- Middle reduction gear of a micro servo: 9:39 in, 7:23 out.
- Sizes in mm from the gear's underside, on its axis.
- Spins loose on a 1.4 mm brass spindle that itself turns slowly with the output.
- Below: a 3 mm boss at -0.1. Above: the output gear at 3.9. A push on the steering arm passes through this gear to the boss.
- Both mates lie on one axis, 6.0 away. Driver: 9 teeth, module 0.25, shift +0.8, tip radius 1.52, height -0.3 to 1.4. Driven wheel: 23 teeth, module 0.4, shift -0.6, tip radius 4.8, height 1.5 to 3.6.
- Case walls 5.2 from the axis on three sides.
- Up to 19 mN m in the worst stall; 1,100 rpm.
- Greased, 0 to 50 °C.
- Quantity: 500,000 a year.

The hard spot is the small end: seven teeth round a 1.4 mm spindle. At module 0.4 the teeth carry 19 / 1.4 = 14 N in the worst stall. The root circle then leaves 0.4 mm of rim round the 1.45 mm bore. I estimate about 50 MPa there, to be tested; acetal yields at 65 at room temperature and runs well on brass. At 50 °C it yields at about 50, which leaves no margin, so the stall must be tested at that heat.

The pinion is shifted outward by 0.6 module, just enough to keep seven teeth from being undercut. The wheel is 10 mm across, which leaves 0.2 mm to the case walls, and 1.2 mm thick, so the driven wheel passes 0.3 mm above it.

The gear is 3.8 mm high, which leaves 0.1 mm of play at each end. A push from above therefore lands on solid plastic and goes on to the boss. The ring recess under the wheel starts at 3 mm diameter, so the boss still has a full face to bear on. Wheel and pinion are one moulding.

The part in CadQuery (millimetres):

```python
"""Second gear."""

import math
import cadquery as cq

STAGES = [
    (0.2, 9, 47, 0.75, 1.21, 4.82, 0.8),
    (0.25, 9, 39, 0.8, 1.52, 5, 1.2),
    (0.4, 7, 23, 0.6, 1.97, 4.8, 2.1),
    (0.4, 7, 23, 0.3, 1.91, 4.85, 4.2),
]
MODULE, PINION, WHEEL, SHIFT, PINION_TIP, WHEEL_TIP, FACE = zip(*STAGES)
CENTRES = [m * (p + w) / 2 for m, p, w in zip(MODULE, PINION, WHEEL)]
PRESSURE_ANGLE = 20
BACKLASH = 0.04  # off the wheels' teeth
SET_BACK = (0.05, 0, 0, 0)  # of the wheels' teeth, tip to root: the first stage is nylon, which swells, and its pinion grows on the shaft
PINION_ROOT = (0.2, 0.2, 1.1)  # tip clearance and height of the rounding, in modules, and its fullness
WHEEL_ROOT = (0.2, 0.8, 0.47)
GEAR_2_Z = 16.9
OUTPUT_Z = 20.8
END_PLAY = 0.1
RUNNING = 0.05  # on the diameter
WEB = (3, 7, 0.2)  # recess under each wheel, which holds the gates' marks: inner and outer diameter, depth
LEAD_IN = 0.3
SPINDLE_D = 1.4


def polar(radius, degrees):
    return radius * math.cos(math.radians(degrees)), radius * math.sin(math.radians(degrees))


def involute_teeth(stage, count, shift, thinning, tip_r, mate_tip_r, root, first):
    """Outline of a spur gear, its first tooth at the angle given. The gaps narrow to round roots, so the teeth stand on broad feet."""
    module, pressure = MODULE[stage], math.radians(PRESSURE_ANGLE)
    clearance, root_height, fullness = root
    base_r = module * count / 2 * math.cos(pressure)
    root_r = CENTRES[stage] - mate_tip_r - clearance * module
    foot_r = max(base_r, root_r + root_height * module)
    half_base = (math.pi / 2 + 2 * shift * math.tan(pressure) - thinning / module) / count + math.tan(pressure) - pressure
    flank = []
    for share in (0, 0.15, 0.4, 0.7, 1):
        radius = foot_r + share * (tip_r - foot_r)
        roll = math.acos(min(1, base_r / radius))
        flank.append((radius, math.degrees(half_base - math.tan(roll) + roll)))
    pitch, foot, tip = 360 / count, flank[0][1], flank[-1][1]
    gap = pitch / 2 - foot
    pull_r = (4 * root_r - polar(foot_r, gap)[0]) / (3 * polar(1, fullness * gap)[0])
    teeth = cq.Workplane("XY").moveTo(*polar(foot_r, first - foot))
    for k in range(count):
        middle = first + k * pitch
        teeth = (
            teeth
            .spline([polar(r, middle - a) for r, a in flank[1:]], includeCurrent=True)
            .threePointArc(polar(tip_r, middle), polar(tip_r, middle + tip))
            .spline([polar(r, middle + a) for r, a in reversed(flank[:-1])], includeCurrent=True)
            .bezier(
                [polar(pull_r, middle + pitch / 2 + side * fullness * gap) for side in (-1, 1)]
                + [polar(foot_r, middle + pitch - foot)],
                includeCurrent=True,
            )
        )
    return teeth.close()


def pinion_teeth(stage, toward):
    """A stage's pinion, with a tooth toward its wheel."""
    return involute_teeth(stage, PINION[stage], SHIFT[stage], 0, PINION_TIP[stage], WHEEL_TIP[stage], PINION_ROOT, toward)


def wheel_teeth(stage, toward):
    """A stage's wheel, with a gap toward its pinion."""
    back = SET_BACK[stage]
    shift = -SHIFT[stage] - back / MODULE[stage]
    return involute_teeth(stage, WHEEL[stage], shift, BACKLASH, WHEEL_TIP[stage] - back, PINION_TIP[stage] + back, WHEEL_ROOT, toward + 180 / WHEEL[stage])


stage = 1
height = OUTPUT_Z - END_PLAY - GEAR_2_Z
axle = SPINDLE_D
wheel_toward = 180
pinion_toward = 180

bore = axle + RUNNING
slope = WEB[2] / math.tan(math.radians(30))
recess = (
    cq.Workplane("XZ")
    .polyline([(WEB[0] / 2, 0), (WEB[1] / 2, 0), (WEB[1] / 2 - slope, WEB[2]), (WEB[0] / 2 + slope, WEB[2])])
    .close()
    .revolve(360, (0, 0), (0, 1))
)
hole = (
    cq.Workplane("XZ")
    .polyline([(0, 0), ((bore + LEAD_IN) / 2, 0), (bore / 2, LEAD_IN), (bore / 2, height), (0, height)])
    .close()
    .revolve(360, (0, 0), (0, 1))
)
result = (
    wheel_teeth(stage, wheel_toward)
    .extrude(FACE[stage])
    .union(pinion_teeth(stage + 1, pinion_toward).extrude(height))
    .cut(recess)
    .cut(hole)
)
```
